A 160 kg battery case, 330 x 865 mm at its foot, rides on a field robot and is lifted in from above. Your part carries and locates it. Datum: the middle of the case's foot, x across its width, y along it. Two support flanges lie beneath, at y = -188 to -142 and y = 322 to 368, each running nearly the full width. Four upright posts, 25 mm square, stand at the corners with their inner faces at x = ±173, and need something to be welded to. Bars at both ends of the case hold it lengthwise. Two nuts under the case, at (16, -222) and (16, 288), must be reachable with a socket up to 36 mm wide outside before the battery goes in. Bumps double the weight. Five a year, outdoors.

The case needs a flat floor and two sides; the end bars already hold it lengthwise. So the part is an open channel, laser-cut from 4 mm S235, bent twice, welded into its rack and painted.

Outside it is 346 mm wide, so its walls touch the posts and can be welded to them. Inside that leaves 4 mm on each side of the case, enough to lower 160 kg in without jamming. The walls are 70 mm high. They guide the case and stiffen the floor, which overhangs the first flange by 244 mm.

At double weight the load is 3.6 N/mm, and the overhang bends with 3.6 x 244² / 2 = 107 N m. The channel takes that with about 10 MPa. A flat 4 mm sheet would see over 100 and sag.

Two 40 mm holes let the socket through to the nuts.

CAD program (OpenSCAD, mm):

```openscad
// Battery tray. z = 0 is its underside, 4 mm below the case's foot; x and y are the brief's.

$fn = 96;
eps = 0.01;

MAIN = 180;
U_PLAY = 0.2;  // between a U-bolt's leg and the tube
BATTERY = [330, 865, 360];
BATTERY_AT = [80, -1007.5];
TRAY_T = 4;
TRAY_WALL = 70;
BATTERY_RAILS_Y = [-1230, -720];
POST = 25;
POST_X = BATTERY[0] / 2 + 2 * TRAY_T + POST / 2;

// From a tube's middle to a leg of its U-bolt.
function legs(size, d) = size / 2 + U_PLAY + d / 2;

// A rectangle standing on y = 0, with its two lower corners rounded.
module round_bottomed(width, height, radius) {
    hull() {
        for (side = [-1, 1])
            translate([side * (width / 2 - radius), radius])
                circle(radius);
        translate([-width / 2, radius])
            square([width, height - radius]);
    }
}

// Bent sheet, open at the top: its inner bend radius is its thickness.
module channel(width, length, height, t) {
    rotate([90, 0, 0])
        linear_extrude(length, center = true)
            difference() {
                round_bottomed(width, height, 2 * t);
                translate([0, t])
                    round_bottomed(width - 2 * t, height - t + eps, t);
            }
}

difference() {
    channel(2 * POST_X - POST, BATTERY[1], TRAY_WALL, TRAY_T);

    // for the socket on the U-bolts' nuts
    for (y = BATTERY_RAILS_Y)
        translate([legs(MAIN, 12) - BATTERY_AT[0], y - BATTERY_AT[1], -1])
            cylinder(d = 40, h = TRAY_T + 2);
}
```
